Between the robot's torso and each shoulder cap there is a gap in which cables would show. I'd like a fixed black ring to fill it, one piece for both sides, 1,200 a year.

Take the outer face of the torso's side plate, on the swing axis, as datum. The plate has four M3 threads at (±33, ±33) mm. A bearing housing, 58 mm in diameter, stands in the middle. A cable grommet with a 14 mm flange sits 36.5 mm above the axis.

Two 4 mm cables lie in loose turns round the housing, their outside at 50 mm radius, and need to move freely as the arm swings. The torso's shell has a 112 mm hole round the axis. The cap's edge begins 37 mm from the plate and turns past the ring without touching. The ring carries only itself.

Cables inside and the torso's hole outside leave a ring between 50 and 56 mm radius. I take 55 mm outside and a 2.5 mm wall, which leaves the cables 1.9 mm at the tightest place.

The piece is a cup, moulded in ABS. Its 2.5 mm floor lies on the side plate and takes four M3 screws, whose heads end inside the cup. The middle is open to 80 mm, well clear of the housing.

The grommet's flange reaches 43.5 mm from the axis and would sit under the floor, so a 17 mm hole breaks into the opening there.

The cup is 35.5 mm long and stops about 1.6 mm short of the turning cap. Its side has 1° of draft and is widest at the rim, so it parts there and needs no slide.

CAD program (CadQuery, mm):

```python
"""Shoulder ring."""

import math
import cadquery as cq

ARM_WALL = 2.5
DRAFT = 1
RING_R = 55
CAP_X = 128
CLEAR = {2: 2.4, 3: 3.4, 4: 4.5, 5: 5.5, 6: 6.6, 8: 9}  # ISO 273, medium
GROMMET_D = 14
SIDE_X = 88
SIDE_T = 3
SIDE_WAY = 36.5
RING_SCREWS = [(a * 33, b * 33) for a in (-1, 1) for b in (-1, 1)]


def tan(angle):
    return math.tan(math.radians(angle))


def turned(*points):
    """A body of revolution about z through (radius, z)."""
    return cq.Workplane("XZ").polyline(points).close().revolve(360, (0, 0, 0), (0, 1, 0))


RING_L = CAP_X - SIDE_X - SIDE_T - 1.5


def make_shoulder_ring():
    lean = RING_L * tan(DRAFT)
    cup = turned(
        (40, 0),
        (RING_R - lean, 0),
        (RING_R, RING_L),
        (RING_R - ARM_WALL, RING_L),
        (RING_R - lean - ARM_WALL, ARM_WALL),
        (40, ARM_WALL),
    )
    return (
        cup.copyWorkplane(cq.Workplane("XY", origin=(0, 0, ARM_WALL)))
        .pushPoints(RING_SCREWS)
        .hole(CLEAR[3])
        .pushPoints([(0, SIDE_WAY)])
        .hole(GROMMET_D + 3)
    )


result = make_shoulder_ring()
```
